A thin rod links a submarine's tiller to a push rod, and at each end it needs a joint that swivels. Both levers have an arm 2 mm thick with an upright 3.05 mm hole; take the arm's upper face as zero. A 2.3 mm E-clip, 0.6 mm thick, is to hold the joint from below.

The link is a plain 2 mm stainless rod. It runs above the arm and slopes 7.2 degrees from level, and the tiller swings 35 degrees each way. The link's effective length is set here when the rudder is centred, and must then stay put. The servo can put 25 N through it. Both ends work in fresh water, and one is in view. Per year we need 50.

I make it a post with a pin below. The pin is 3 mm across and 4 long, enough for the arm, 0.1 mm of play and the clip's groove. A 5 mm body stands on the arm's face.

The link goes through a 2.05 mm hole 5.5 mm up, drilled at 7.2 degrees so that the rod is not bent. The slope stays the same as the post turns with the link. A grub screw from above, in an M3 thread that reaches into the hole, clamps the rod at any length. This makes the post 10 mm high and leaves 1 mm of wall round the thread.

The load bends the pin where it enters the arm: 25 × 5.5/2.65 mm³ = 52 MPa, which brass C360 bears. Pin and groove are turned from bar, and the holes follow in a jig. Nickel plating keeps the visible one bright.

The model, in CadQuery:

```python
"""Swivel post."""

import math
import cadquery as cq

AXIS_Z = 81
SLIP = 0.05
FINE_LEAD = 0.2
STOCK_X = 32
RUDDER_H = 74
RUDDER_Z = 25
UPPER_STRUT_Z, UPPER_STRUT_T = RUDDER_Z + RUDDER_H + 0.5, 6
ARM_T = 2
TILLER_R, TILLER_Z = 12, UPPER_STRUT_Z + UPPER_STRUT_T + 0.2
POST_D, POST_H, POST_PIN_D, POST_PIN_L, POST_HOLE_Z, CLIP_GROOVE_D, CLIP_T = 5, 10, 3, 4, 5.5, 2.3, 0.6
LINK_D = 2
RUDDER_ROD = (-25, -2)
EYE_X = 291
EYE_ROD_Z = 4.5
TILLER_POST = cq.Vector(STOCK_X, -TILLER_R, TILLER_Z + ARM_T)
EYE_POST = cq.Vector(EYE_X - TILLER_R, RUDDER_ROD[0], AXIS_Z + RUDDER_ROD[1] - EYE_ROD_Z + ARM_T)
LINK_WAY = (EYE_POST - TILLER_POST).normalized()
LINK_DIP = math.asin(-LINK_WAY.z)


def turned(profile):
    """A solid of revolution about z, from its corners (diameter, z)."""
    return (
        cq.Workplane("XZ")
        .polyline([(d / 2, z) for d, z in profile])
        .close()
        .revolve(360, (0, 0), (0, 1))
    )


def groove(floor, top, ends):
    return [(top, ends[0]), (floor, ends[0]), (floor, ends[1]), (top, ends[1])]


def tap_drill(d):
    return {1.6: 1.25, 2: 1.6, 2.5: 2.05, 3: 2.5, 4: 3.3, 6: 5, 8: 7.25}[d]


def core_depth(d, depth):
    return depth + 2.5 * (d - tap_drill(d))


def tapped(top, d, depth):
    """A blind tapped hole: the thread, and the core hole that runs on under it."""
    core, end = tap_drill(d), top - core_depth(d, depth)
    return [(0, top), (d, top), (d, top - depth), (core, top - depth), (core, end), (0, end - 0.3 * core)]


CLIP_Z = -ARM_T - 0.1 - CLIP_T
CLIP_GROOVE = (CLIP_Z - 0.05, CLIP_Z + CLIP_T)
POST_PROFILE = [(POST_PIN_D - 2 * FINE_LEAD, -POST_PIN_L), (POST_PIN_D, FINE_LEAD - POST_PIN_L), (POST_PIN_D, 0), (POST_D, 0), (POST_D, POST_H)]
POST_THREAD, POST_WAY = POST_H - POST_HOLE_Z + 0.5, cq.Vector(math.cos(LINK_DIP), 0, -math.sin(LINK_DIP))

link_hole = (
    cq.Workplane(cq.Plane(cq.Vector(0, 0, POST_HOLE_Z) - POST_WAY * POST_D, (0, 1, 0), POST_WAY))
    .circle((LINK_D + SLIP) / 2)
    .extrude(2 * POST_D)
)

post = (
    turned([(0, -POST_PIN_L), *POST_PROFILE, (0, POST_H)])
    .cut(turned(groove(CLIP_GROOVE_D, POST_D, CLIP_GROOVE)))
    .cut(turned(tapped(POST_H, 3, POST_THREAD)))
    .cut(link_hole)
)

result = post
```
